- Needed: 50,000 a year, for a 40 x 20 mm servo. It covers the gears, mounts the servo and holds the output's upper bearing.
- Datum: centre of the servo's underside, z up; output at y -9.7.
- Housing (middle case) rim at z 24.3, with four straight lips, 30 mm long at the sides and 10 at the ends, 0.65 thick and 0.6 high, 1.2 mm in from the outside.
- Four 2 mm thread-forming screws at ±7.6, ±17.6 reach z 31.7.
- Servo bay: four 4.4 mm holes on 48 x 10; 28 mm depth below the panel.
- Bearing 10 x 2.5 mm from z 34.3, 150 N sideways. Its inner ring, 7.2 mm outside, must turn free; the 6 mm shaft leaves through the top. Height limit z 38.
- Pins of 2 mm: y 1.1 to z 35; y 10.1 to z 35.2.
- Wheels: 17.1 mm at the output, z 25.2 to 30.1; 14.6 mm at y 1.1, z 30.5 to 33.6, with a recess 10.4 mm wide and 1.4 deep in its top, round the pin.
- Gear at y 10.1: wheel 14.8 mm, up to z 24.8; pinion 5 mm, up to z 33.8.
- Output tab: 3 wide, radius 6.6, z 30.1 to 33.1, toward -y at neutral. Works ±90 degrees, then must be stopped against 0.59 N m.
- Label 15.6 x 12.8 mm on top.

Bearing and both pins must line up, so one core of the mould forms the gear room, the bearing seat and the pin sockets together. The material is ABS.

The cover has to lift off without dragging the gears along. So the bearing seat is 10.02 mm, with 0.2 mm of end play, and the sockets are 0.01 mm loose on their pins. A beam under the roof leads the centre pin's load to the side walls.

The lugs are 2.6 mm thick with their underside at z 25.4, inside the bay's depth. A 0.9 mm cove runs up from each lug into the wall, where a blow would otherwise find a sharp corner.

Two blocks meet the tab at 96 degrees each side, 6 past the working range. They are tied to roof and side walls and cored, so that they don't leave thick lumps. The label lies in a 0.3 mm recess, which protects its edges.

CAD program (FreeCAD, mm):

```python
"""Top case."""

import math
import FreeCAD as App
import Part
from FreeCAD import Vector

CASE_W, CASE_L, CASE_H = 20, 40, 38
CORNER_R, EDGE_R, SMALL_EDGE_R = 1, 0.3, 0.15
UPPER_SEAM = 24.3
BAND_INSET = 0.2  # recessed band between the upper seam and the lugs
LUG_Z, LUG_T, LUG_SPAN, LUG_R, LUG_COVE = 25.4, 2.6, 55.8, 2, 0.9
MOUNT_D, MOUNT_X, MOUNT_Y = 4.4, 10, 48  # standard servo bay: four holes on 48 x 10
SCALLOP_R, SCALLOP_DEPTH, SCALLOP_BLEND = 4.6, 1.6, 0.8
SHOULDER_Z, PLATFORM_Z = 34.3, 36.2
PLATFORM_W, PLATFORM_TOP_W, RAMP_FOOT_Y, RAMP_TOP_Y = 18.4, 18, 16, 14.3
BIG_BOSS_D, BEARING_BOSS_D = 19.3, 12.3
LABEL_W = 15.6
LABEL_L = 12.8
LABEL_Y = 7.1
LABEL_RECESS = 0.3
COVER_BEVEL = 1.7
DRAFT, LONG_DRAFT = 1, 0.6
WALL = 1.2
LIP_T, LIP_H, LIP_PLAY, LIP_SIDE_L, LIP_END_L = 0.65, 0.6, 0.1, 30, 10
LIP_INSET = 1.85  # from the outside to the inner face of the upper seam's lips
SCREW_X, SCREW_Y, COLUMN_R = 7.6, 17.6, 2
CASE_SCREW_L = 30
SCREW_CLEAR_D = 2.2
SCREW_PILOT_D = 1.6
DECK_UNDER, DECK_Z = 20, 21
ROOF_Z = 34.9
LEAD_IN = 0.3
ROOT_R = 0.35
CLEAR = 0.2  # between faces that must not meet, so that the seam closes


class Stage:
    def __init__(self, module, pinion, wheel, face, shift):
        self.module = module
        self.pinion = pinion
        self.wheel = wheel
        self.face = face
        self.shift = shift


STAGE_1 = Stage(0.3, 10, 47, 1.2, 0.4)  # the finest module that the hob cuts
STAGE_2 = Stage(0.3, 12, 48, 1.9, 0.3)
STAGE_3 = Stage(0.4, 10, 35, 3.1, 0.3)  # carries 31 N at stall
STAGE_4 = Stage(0.6, 9, 27, 4.9, 0.25)  # carries 73 N at stall
END_PLAY = 0.2
DECK_GAP = 0.3
GEAR_GAP = END_PLAY + CLEAR  # a gear at the top of its float still clears its neighbour


def centres(stage):
    return stage.module * (stage.pinion + stage.wheel) / 2


def wheel_d(stage):
    return stage.module * (stage.wheel + 2 - 2 * stage.shift)


OUTPUT_Y = -9.7
CENTRE_PIN_Y = OUTPUT_Y + centres(STAGE_4)
SHORT_PIN_Y = CENTRE_PIN_Y + centres(STAGE_2)
GEAR_1_Z = DECK_Z + DECK_GAP
GEAR_2_Z = GEAR_1_Z + STAGE_1.face + GEAR_GAP
GEAR_3_Z = GEAR_2_Z + STAGE_2.face + GEAR_GAP
OUTPUT_Z = GEAR_3_Z
WHEEL_3_Z = OUTPUT_Z + STAGE_4.face + GEAR_GAP
TRAIN_TOP = WHEEL_3_Z + STAGE_3.face
PIN_D = 2
CENTRE_PIN_L = 15
SHORT_PIN_L = 10
PIN_SLIP = 0.01
CENTRE_PIN_Z = DECK_UNDER
SHORT_PIN_Z = 25.2
SOCKET_D, BEAM_W, BEAM_Y, BEAM_Z = 4.6, 5.6, 2.2, 34
GEAR_2_TOP = TRAIN_TOP + END_PLAY
GEAR_3_RECESS = 1.4
BEARING_D = 10
BEARING_W = 2.5
BEARING_Z = 34.3
BEARING_SLIP = 0.02  # the outer ring's play in its seat
SHAFT_HOLE_D = 7.6
TAB_W = 3
STOP_X = 4.8
STOP_L = 6.6
STOP_T = 1.6
STOP_CORE_W = 1.4
OVERTRAVEL = 6  # from each end of the controller's range to the stop
SCREW_PLACES = [(x, y) for x in (-SCREW_X, SCREW_X) for y in (-SCREW_Y, SCREW_Y)]
OUTPUT = (0, OUTPUT_Y)
CENTRE_PIN = (0, CENTRE_PIN_Y)
SHORT_PIN = (0, SHORT_PIN_Y)


def lean(height, angle=DRAFT):
    """How far a drafted wall leans over its height."""
    return height * math.tan(math.radians(angle))


def disc(d, z, height, taper=0, place=(0, 0)):
    """A round solid from the height z, up or down; it narrows by the taper."""
    base, axis = Vector(place[0], place[1], z), Vector(0, 0, math.copysign(1, height))
    if not taper:
        return Part.makeCylinder(d / 2, abs(height), base, axis)
    return Part.makeCone(d / 2, d / 2 - lean(abs(height), taper), abs(height), base, axis)


def outline(corners, z):
    """A closed wire at the height z through square corners (x, y, radius)."""
    points = [Vector(x, y, z) for x, y, r in corners]
    arcs, ends = [], []
    for i, corner in enumerate(corners):
        p, r = points[i], corner[2]
        u = (points[i - 1] - p).normalize()
        v = (points[(i + 1) % len(points)] - p).normalize()
        start, end = p + u * r, p + v * r
        ends.append((start, end))
        arcs.append(Part.Arc(start, p + (u + v) * (r * (1 - math.sqrt(0.5))), end).toShape() if r else None)
    edges = []
    for i, arc in enumerate(arcs):
        if arc:
            edges.append(arc)
        edges.append(Part.LineSegment(ends[i][1], ends[(i + 1) % len(ends)][0]).toShape())
    return Part.Wire(edges)


def rectangle(width, length, z, place=(0, 0), r=0):
    """A rectangle at the height z."""
    x, y = place
    return outline([(x + i * width / 2, y + j * length / 2, r) for i, j in ((-1, -1), (1, -1), (1, 1), (-1, 1))], z)


def pad(width, length, z, height, taper, place=(0, 0), r=0):
    """A rectangular solid from the height z, up or down; it narrows by the taper."""
    less = lean(abs(height), taper)
    return Part.makeLoft([rectangle(width, length, z, place, r),
                          rectangle(width - 2 * less, length - 2 * less, z + height, place, r - less if r else 0)], True, True)


def level(shape, z):
    """The edges that lie flat at the height z."""
    return [edge for edge in shape.Edges if all(abs(p.z - z) < 1e-4 for p in edge.discretize(4))]


def rings(shape, z, d):
    """The full circles at the height z, of about this diameter."""
    return [edge for edge in level(shape, z) if edge.isClosed() and abs(edge.Length / math.pi - d) < 0.45]


def room(inset, z, column_r, corner_r):
    """The inside of the case, with a screw column in each corner."""
    x, y = CASE_W / 2 - inset, CASE_L / 2 - inset
    column_x, column_y = SCREW_X - column_r, SCREW_Y - column_r
    corners = []
    for i, j in ((1, 1), (-1, 1), (-1, -1), (1, -1)):
        corner = [(i * x, j * column_y, corner_r), (i * column_x, j * column_y, column_r), (i * column_x, j * y, corner_r)]
        corners += corner if i * j > 0 else corner[::-1]
    return outline(corners, z)


def drafted_room(inset, mouth, end, angle=LONG_DRAFT, column_r=COLUMN_R, corner_r=0.5):
    """A room's two outlines: it narrows from its mouth to its end."""
    less = lean(abs(end - mouth), angle)
    return [room(inset, mouth, column_r, corner_r), room(inset + less, end, column_r + less, corner_r)]


def wheel_room(stage):
    """The diameter that a stage's wheel needs to run free."""
    return wheel_d(stage) + 3 * CLEAR


# Gear housing, with a cove where each lug leaves it
case = Part.makeBox(CASE_W + 10, LUG_SPAN + 4, LUG_T, Vector(-CASE_W / 2 - 5, -LUG_SPAN / 2 - 2, LUG_Z))
case = case.fuse(pad(CASE_W + 0.04, CASE_L, LUG_Z, SHOULDER_Z - LUG_Z, DRAFT, r=CORNER_R)).removeSplitter()
case = case.makeFillet(LUG_COVE, [edge for edge in level(case, LUG_Z + LUG_T)
                                  if abs(edge.CenterOfMass.x) < CASE_W / 2 + 1 and abs(edge.CenterOfMass.y) < CASE_L / 2 + 1])
case = case.makeFillet(EDGE_R, level(case, SHOULDER_Z))
lug_h = SHOULDER_Z - LUG_Z + 1
scallop_y = LUG_SPAN / 2 + SCALLOP_R - SCALLOP_DEPTH
lugs = pad(CASE_W, LUG_SPAN, LUG_Z, lug_h, DRAFT, r=LUG_R)
lugs = lugs.cut([disc(2 * SCALLOP_R, LUG_Z, lug_h, -DRAFT, (0, y)) for y in (-scallop_y, scallop_y)])
case = case.common(lugs).removeSplitter()
case = case.makeFillet(SCALLOP_BLEND, [edge for edge in case.Edges if abs(edge.CenterOfMass.z - LUG_Z - LUG_T / 2) < 0.1
                                       and 1 < abs(edge.CenterOfMass.x) < SCALLOP_R])
case = case.cut([disc(MOUNT_D, LUG_Z, LUG_T + 0.1, -DRAFT, (x, y))
                 for x in (-MOUNT_X / 2, MOUNT_X / 2) for y in (-MOUNT_Y / 2, MOUNT_Y / 2)])
case = case.fuse(pad(CASE_W - 2 * BAND_INSET, CASE_L - 2 * BAND_INSET, LUG_Z, UPPER_SEAM - LUG_Z, DRAFT,
                     r=CORNER_R - BAND_INSET)).removeSplitter()

# Label platform, round boss and bearing boss
platform = Part.makeLoft([
    rectangle(PLATFORM_W, RAMP_FOOT_Y - OUTPUT_Y, SHOULDER_Z, (0, (RAMP_FOOT_Y + OUTPUT_Y) / 2), EDGE_R),
    rectangle(PLATFORM_TOP_W, RAMP_TOP_Y - OUTPUT_Y, PLATFORM_Z, (0, (RAMP_TOP_Y + OUTPUT_Y) / 2), EDGE_R)], True, True)
case = case.fuse(platform).removeSplitter()
case = case.fuse(disc(BIG_BOSS_D, SHOULDER_Z - 2 * EDGE_R, PLATFORM_Z - SHOULDER_Z + 2 * EDGE_R, 2 * DRAFT, OUTPUT)).removeSplitter()
case = case.makeFillet(SMALL_EDGE_R, level(case, PLATFORM_Z))
case = case.fuse(disc(BEARING_BOSS_D, PLATFORM_Z, CASE_H - PLATFORM_Z, 2 * DRAFT, OUTPUT)).removeSplitter()
case = case.makeFillet(EDGE_R, rings(case, PLATFORM_Z, BEARING_BOSS_D) + rings(case, CASE_H, BEARING_BOSS_D))
case = case.cut(pad(LABEL_W + 0.4, LABEL_L + 0.4, PLATFORM_Z, -LABEL_RECESS, 5, (0, LABEL_Y), 0.6))

# Gear room and the rebates for the middle case's lips
step_z = SHOULDER_Z - WALL
case = case.cut(Part.makeLoft(drafted_room(WALL + BAND_INSET, UPPER_SEAM, step_z), True, True))
case = case.makeFillet(ROOT_R, level(case, step_z))
reach = LIP_INSET - LIP_T - LIP_PLAY
for width, length in ((CASE_W - 2 * reach, LIP_SIDE_L + 2 * LIP_PLAY), (LIP_END_L + 2 * LIP_PLAY, CASE_L - 2 * reach)):
    case = case.cut(Part.makeBox(width, length, LIP_H + 0.1, Vector(-width / 2, -length / 2, UPPER_SEAM)))
case = case.removeSplitter()
case = case.cut(disc(wheel_room(STAGE_4), UPPER_SEAM, WHEEL_3_Z - UPPER_SEAM, LONG_DRAFT, OUTPUT))
case = case.cut(pad(PLATFORM_W - 2 * WALL, RAMP_TOP_Y - OUTPUT_Y, step_z, ROOF_Z - step_z, 5, (0, (RAMP_TOP_Y + OUTPUT_Y) / 2), 0.5))
case = case.cut(disc(BIG_BOSS_D - 2 * WALL - 0.2, step_z, ROOF_Z - step_z, 5, OUTPUT)).removeSplitter()

# Seat for the MR106 bearing; its outer ring slides in and has end play
seat_top = BEARING_Z + BEARING_W + END_PLAY
case = case.fuse(disc(BEARING_BOSS_D, ROOF_Z, BEARING_Z - ROOF_Z, 5, OUTPUT)).removeSplitter()
case = case.cut(disc(BEARING_D + BEARING_SLIP, BEARING_Z, seat_top - BEARING_Z, place=OUTPUT))
case = case.cut(disc(BEARING_D + 2 * LEAD_IN, BEARING_Z, 2 * LEAD_IN, 45, OUTPUT))
case = case.cut(disc(SHAFT_HOLE_D, seat_top, CASE_H - seat_top, DRAFT, OUTPUT))

# Blind sockets that slip over the two gear pins; a beam leads the centre pin's load to the side walls
case = case.fuse(pad(PLATFORM_W - WALL, BEAM_W, BEAM_Z, ROOF_Z + 0.1 - BEAM_Z, -5, (0, BEAM_Y))).removeSplitter()
for place, gear_top, tip, lead_in in ((CENTRE_PIN, TRAIN_TOP - GEAR_3_RECESS, CENTRE_PIN_Z + CENTRE_PIN_L, LEAD_IN),
                                      (SHORT_PIN, GEAR_2_TOP, SHORT_PIN_Z + SHORT_PIN_L, CLEAR)):
    mouth = gear_top + END_PLAY
    case = case.fuse(disc(SOCKET_D, mouth, ROOF_Z - mouth, -2 * DRAFT, place)).removeSplitter()
    case = case.cut(disc(PIN_D + PIN_SLIP, mouth, tip + CLEAR - mouth, place=place))
    case = case.makeChamfer(lead_in, rings(case, mouth, PIN_D))

# Two cored blocks, tied to roof and side walls, that stop the output gear's tab beyond the working range
stop_y, stop_z, stop_w = OUTPUT_Y + TAB_W / 2, WHEEL_3_Z, CASE_W / 2 - WALL + 0.2 - STOP_X


def stop_outline(z, grow):
    """The block on the +x side at the height z, grown on all sides."""
    inner, outer, back = STOP_X - grow, STOP_X + stop_w + grow, stop_y + STOP_L + grow
    wheel_r = wheel_room(STAGE_3) / 2 - grow
    tab_y = OUTPUT_Y + (TAB_W / 2 - grow) / math.cos(math.radians(OVERTRAVEL))
    a = Vector(inner, tab_y + lean(inner, OVERTRAVEL), z)
    b = Vector(outer, tab_y + lean(outer, OVERTRAVEL), z)
    c = Vector(outer, back, z)
    d = Vector(math.sqrt(wheel_r ** 2 - (back - CENTRE_PIN_Y) ** 2), back, z)
    e = Vector(inner, CENTRE_PIN_Y - math.sqrt(wheel_r ** 2 - inner ** 2), z)
    pin = Vector(0, CENTRE_PIN_Y, z)
    middle = pin + ((d + e) * 0.5 - pin).normalize() * wheel_r
    return Part.Wire([Part.LineSegment(a, b).toShape(), Part.LineSegment(b, c).toShape(), Part.LineSegment(c, d).toShape(),
                      Part.Arc(d, middle, e).toShape(), Part.LineSegment(e, a).toShape()])


stop_h = ROOF_Z + 0.1 - stop_z
stop = Part.makeLoft([stop_outline(stop_z, 0), stop_outline(stop_z + stop_h, lean(stop_h, LONG_DRAFT))], True, True)
case = case.fuse([stop, stop.mirror(Vector(0, 0, 0), Vector(1, 0, 0))]).removeSplitter()
core_x = CASE_W / 2 - WALL - BAND_INSET - STOP_CORE_W / 2 - 0.2
slant = lean(core_x, OVERTRAVEL)
case = case.cut([pad(STOP_CORE_W, STOP_L - slant - 2 * STOP_T, stop_z, step_z + WALL / 2 - stop_z, 2 * DRAFT,
                     (side * core_x, stop_y + (STOP_L + slant) / 2), 0.6) for side in (-1, 1)])

# Pilot holes for the case screws
case = case.cut([disc(SCREW_PILOT_D + 0.05, UPPER_SEAM, COVER_BEVEL + CASE_SCREW_L + 0.6 - UPPER_SEAM, LONG_DRAFT, place)
                 for place in SCREW_PLACES])
case = case.cut([disc(SCREW_CLEAR_D, UPPER_SEAM, 0.6, 30, place) for place in SCREW_PLACES])

result = case.removeSplitter()
Part.show(result)
```
